The head plate of a hollow steel column carries a lift drive and must come off for service. Four of these parts, inside the column's top end, hold it down.

Requirements:
- Sits on the inner face of a 6 mm steel side wall, level with the wall's top edge.
- The head plate is 20 mm thick and lies on that edge. One M10 × 35 bolt comes down through it to each part, its axis 15 mm from the wall's inner face.
- Worst load: 10 kN upward along the bolt, when the lift overruns into the head plate.
- Once the column is closed, the far side can be reached with a spanner only through a hatch in its back, 200 mm wide, whose top edge lies 51 mm below the wall's.
- 480 a year.

A nut would have to be held at arm's length through the hatch, and could drop down the column, so the thread is in the part itself. A short piece of S235 flat bar does it: sawn to 30 mm, welded to the wall by one end, and tapped M10 right through after welding, so that heat doesn't spoil the thread.

The hole sits at the middle of the 30 mm, which is the 15 mm asked for. The bolt has 15 mm left under the head plate, one and a half diameters, and the bar is 20 mm thick, so it never bottoms.

The pull of 10 kN at 15 mm bends the root with 150 Nm. Over a root 40 mm wide and 20 mm high that is 56 MPa, comfortable for mild steel.

CAD program (CadQuery, mm):

```python
"""Top lug, welded by its face x = 0; its top, z = 20, is level with the wall's top edge."""

import cadquery as cq

TOP_LUG = (30, 40, 20)

size = TOP_LUG
hole_x = TOP_LUG[0] / 2
d = 10

lug = (
    cq.Workplane("XY")
    .box(*size, centered=(False, True, False))
    .faces(">Z")
    .workplane(origin=(hole_x, 0, size[2]))
    .hole(d)
)

result = lug
```
